This is the driven member of a small linear slide that sets a welding torch's height. Take the M6 × 1 lead screw's axis as the datum, with x towards the switch board and z away from the rotor. Force is 60 N, with 120 N peaks, at 12 mm/s.

The part drives a bracket whose flat top lies at z = −4, from x = −21 to −14, with a straight edge at x = −14. A carriage beyond that edge reaches up to z = −5.5. Two M3 screws come up through the bracket at x = −17.5, one level with the carriage's middle and one 16 mm farther from the weld, and stand 4.8 mm out of its top. Two frame decks 59 mm apart must stop the part after 32 mm of travel; the deck nearer the weld has a 10 mm hole round the screw. A Ø22 motor lies parallel to the screw at (10.7, 13.2). Two switch plungers face each other at (13.6, −4.8), their tips 16.1 mm either side of mid-travel; each must be pressed 1.4 mm at the stop. The slide is greased and covered. We need 150 a year.

I make nut, drive foot and switch finger one piece of brass C360. It runs well on a steel screw, and one milling saves a separate nut and its alignment.

The decks fix the length: 59 − 32 = 27 mm, so the ends themselves are the hard stops. At the deck with the 10 mm hole only the nut's corners land, on about 14 mm²; 120 N makes about 9 MPa there, which brass bears easily. Only 16 mm is threaded; the rest is bored 6.4 mm. At 120 N the thread pressure stays below 1 MPa.

The foot is 7 mm wide and 8 mm high and lies on the bracket, held by two M3 screws from below. The body beside it reaches 1 mm lower and butts against the bracket's edge, which sets the nut square to the screw.

A 2 mm chamfer on the upper edge clears the motor by about 1 mm; the sharp corner would touch it. The 3 mm wide finger reaches both plungers: 1.5 + 16 − 16.1 = 1.4 mm of press. The thinnest wall, above the 6.4 mm bore, is 0.8 mm.

The model, in build123d:

```python
"""Arc block. The nut of the arc slide; its step butts against the bracket.

The screw's axis runs along Y at x = 73.5, z = 34; subtract these to get the brief's x and z.
Y points away from the weld. The part is drawn at the stop nearer the weld; at mid-travel it stands 16 mm further along +Y.
"""

from build123d import *

def on(z, spots):
    return [(x, y, z) for x, y in spots]


DOWN = (0, -1, 0)
REAR = (0, 0, -1)
PITCH = {2.5: 0.45, 3: 0.5, 4: 0.7, 5: 0.8, 6: 1, 8: 1.25}
STROKE = 32
ROOM_HALF = 29.5
NUT_HALF, NUT_THREAD, NUT_SIDE = ROOM_HALF - STROKE / 2, 16, 5  # the nut's ends meet the decks
RAIL_H = 10
RUNNER_W = 20
ARC_MID = -2
ARC_SCREW = (73.5, 34)
ARC_RAIL = (69.5, 18.5)
ARC_BOARD = (90, 25)
ARC_RUNNER = ARC_MID - STROKE / 2
RUNNER_TOP = ARC_RAIL[1] + RUNNER_W / 2 + 0.5
ARC_BLOCK_X, ARC_BLOCK_Y, ARC_BLOCK_H = (52.5, ARC_RAIL[0] - RAIL_H), (-21, 8), 38
BRACKET_H = RUNNER_TOP + 1
ARC_BLOCK_SCREWS = [(56, ARC_RUNNER), (56, -2)]


def facing(point, out):
    """The place of a hole or screw whose mouth is at point and looks along out."""
    return Location(Plane(origin=point, z_dir=out))


def outline(*corners):
    """A face through corners (x, y), rounded where a third number gives a radius."""
    if sum(a[0] * b[1] - b[0] * a[1] for a, b in zip(corners, corners[1:] + corners[:1])) < 0:
        corners = corners[::-1]
    face = Face(Wire.make_polygon([c[:2] for c in corners]))
    for x, y, r in (c for c in corners if len(c) == 3):
        face = face.fillet_2d(r, [face.vertices().sort_by_distance((x, y, 0))[0]])
    return face


def layer(face, z0, z1, mode=Mode.ADD, plane=Plane.XY):
    extrude(plane.offset(z0) * face, amount=z1 - z0, dir=plane.z_dir, mode=mode)


def block(x, y, z, mode=Mode.ADD):
    with Locations((sum(x) / 2, sum(y) / 2, sum(z) / 2)):
        Box(abs(x[1] - x[0]), abs(y[1] - y[0]), abs(z[1] - z[0]), mode=mode)


def hole(points, out, *steps):
    """Holes whose wall runs through the steps (diameter, depth)."""
    wall = [(0, 0), *[(d / 2, -z) for d, z in steps], (0, -steps[-1][1])]
    cutter = Solid.revolve(Plane.XZ * outline(*wall), 360, Axis.Z)
    add([facing(p, out) * cutter for p in points], mode=Mode.SUBTRACT)


def tap(points, out, d, depth, pitches=3):
    """A blind thread, drilled some pitches deeper."""
    core, deep = d - PITCH[d], depth + pitches * PITCH[d]
    hole(points, out, (d, 0), (d, depth), (core, depth), (core, deep))


(x0, x1), (y0, y1), (sx, sz), side = ARC_BLOCK_X, ARC_BLOCK_Y, ARC_SCREW, NUT_SIDE
start, end = ARC_RUNNER - NUT_HALF, ARC_RUNNER + NUT_HALF
with BuildPart() as slide:
    block((x0, x1), (y0, y1), (BRACKET_H, ARC_BLOCK_H))
    layer(outline((x1, y0), (sx - side, y0, 3.2), (sx - side, start), (sx + side, start), (sx + side, end), (x1, end)), sz - side, ARC_BLOCK_H)
    layer(outline((sx + side - 2, ARC_BLOCK_H), (sx + side, ARC_BLOCK_H - 2), (sx + side, ARC_BLOCK_H)), -end, -start, Mode.SUBTRACT, Plane.XZ)  # clears the motor
    block((sx + side, ARC_BOARD[0] - 1), (ARC_RUNNER - 1.5, ARC_RUNNER + 1.5), (sz - side - 1.5, sz - 1.5))  # works the limit switches
    hole([(sx, start, sz)], DOWN, (6.4, 0), (6.4, 2 * NUT_HALF - NUT_THREAD), (6, 2 * NUT_HALF - NUT_THREAD), (6, 2 * NUT_HALF))
    tap(on(BRACKET_H, ARC_BLOCK_SCREWS), REAR, 3, 5.6, 1.8)

result = slide.part
```
